- Sits at the inner end of a powered elbow joint, between the moving forearm bar and the patient. It must keep skin and sleeve out of the joint's stops and carry a foam pad 60 mm across, which is notched where a hex key must pass.
- Datum: the bar's skin-side face and the elbow axis; 0° is along the forearm, and angles run anticlockwise, seen from the bar toward the skin.
- On that face stand eight screw heads, 4.5 mm across and 2.5 mm high, on a 22 mm circle, the first at 22.5°.
- One M4 screw on the axis is available for fixing.
- At radius 25 are two fixed 4 mm pins, which reach 0.6 mm past the bar's face, and two stop screws with 7 mm heads. The disc turns with the bar past all four.
- A therapist must reach the stop screws with a hex key. The bar covers the sector from 0° to 105° there. As delivered, one screw stands at −10° when the elbow is flexed by 88°, and the other at 135° when it is flexed by 7°; the elbow reaches both.
- Sweat and wiping; only the pressure of the arm. 30 a year.

The part has to stand off the bar in the middle and cover the stops further out. That makes a stepped disc with pockets, printed in black PA12: smooth against a sleeve, light, and free of tooling.

The middle is 34 mm across and 4 mm thick. Eight pockets, 5.3 mm wide and 2.8 mm deep, swallow the screw heads and leave a 1.2 mm floor.

The brim is 62 mm across and 1.5 mm thick. It covers the stop heads, which reach to radius 28.5, and runs 1.9 mm clear of the pins' ends. Its skin-side edge is rounded by 0.7 mm.

Two 8 mm holes at radius 25 pass a 7 mm screw head. They stand at −10° and 135°, outside the sector that the bar covers, and turning the elbow brings one of them over each screw. The M4 screw is countersunk, so nothing hard stands up under the foam.

The model, in CadQuery:

```python
"""Pad disc. z = 0 is its skin side, and the bar's face lies at z = DISC_T; x runs along the forearm."""

import math
import cadquery as cq

UPPER_ANGLE = 32.5
FORE_ANGLE = 124.5
INCLUDED = FORE_ANGLE - UPPER_ANGLE
FLEXION_LIMITS = (90, 75, 105, 120)
HORN_PCD = 22
HORN_BOLTS = 8
HORN_CLOCK = 22.5
CAP = {2.5: (4.5, 2.5), 4: (7, 4)}
SUNK = {2.5: 5.6, 3: 6.72, 4: 8.96}
CLEAR = {2.2: 2.5, 2.5: 2.7, 3: 3.4, 4: 4.5}
LOBE_ANGLE = 105
STOP_R = 25
DISC_D = 34
DISC_T = 4
GUARD_D = 62
GUARD_T = 1.5
ACCESS_D = 8


def polar(r, angle):
    return r * math.cos(math.radians(angle)), r * math.sin(math.radians(angle))


HEAD_HALF = math.degrees(math.asin(CAP[4][0] / 2 / STOP_R))
ACCESS_HOLES = [polar(STOP_R, 180 - FLEXION_LIMITS[0] - HEAD_HALF - INCLUDED), polar(STOP_R, LOBE_ANGLE + 30)]  # turning the elbow brings one of them over each stop screw's hole
HORN_HOLES = [polar(HORN_PCD / 2, HORN_CLOCK + k * 360 / HORN_BOLTS) for k in range(HORN_BOLTS)]

disc = cq.Workplane("XY").circle(DISC_D / 2).extrude(DISC_T)

result = (
    cq.Workplane("XY")
    .circle(GUARD_D / 2)
    .extrude(GUARD_T)
    .faces("<Z")
    .edges()
    .fillet(0.7)
    .union(disc)
    .faces(">Z")
    .workplane(origin=(0, 0, DISC_T))
    .pushPoints(HORN_HOLES)
    .hole(CAP[2.5][0] + 0.8, CAP[2.5][1] + 0.3)
    .faces(">Z")
    .workplane(origin=(0, 0, DISC_T))
    .pushPoints(ACCESS_HOLES)
    .hole(ACCESS_D)
    .faces("<Z")
    .workplane(origin=(0, 0, 0))
    .cskHole(CLEAR[4], SUNK[4], 90)
)
```
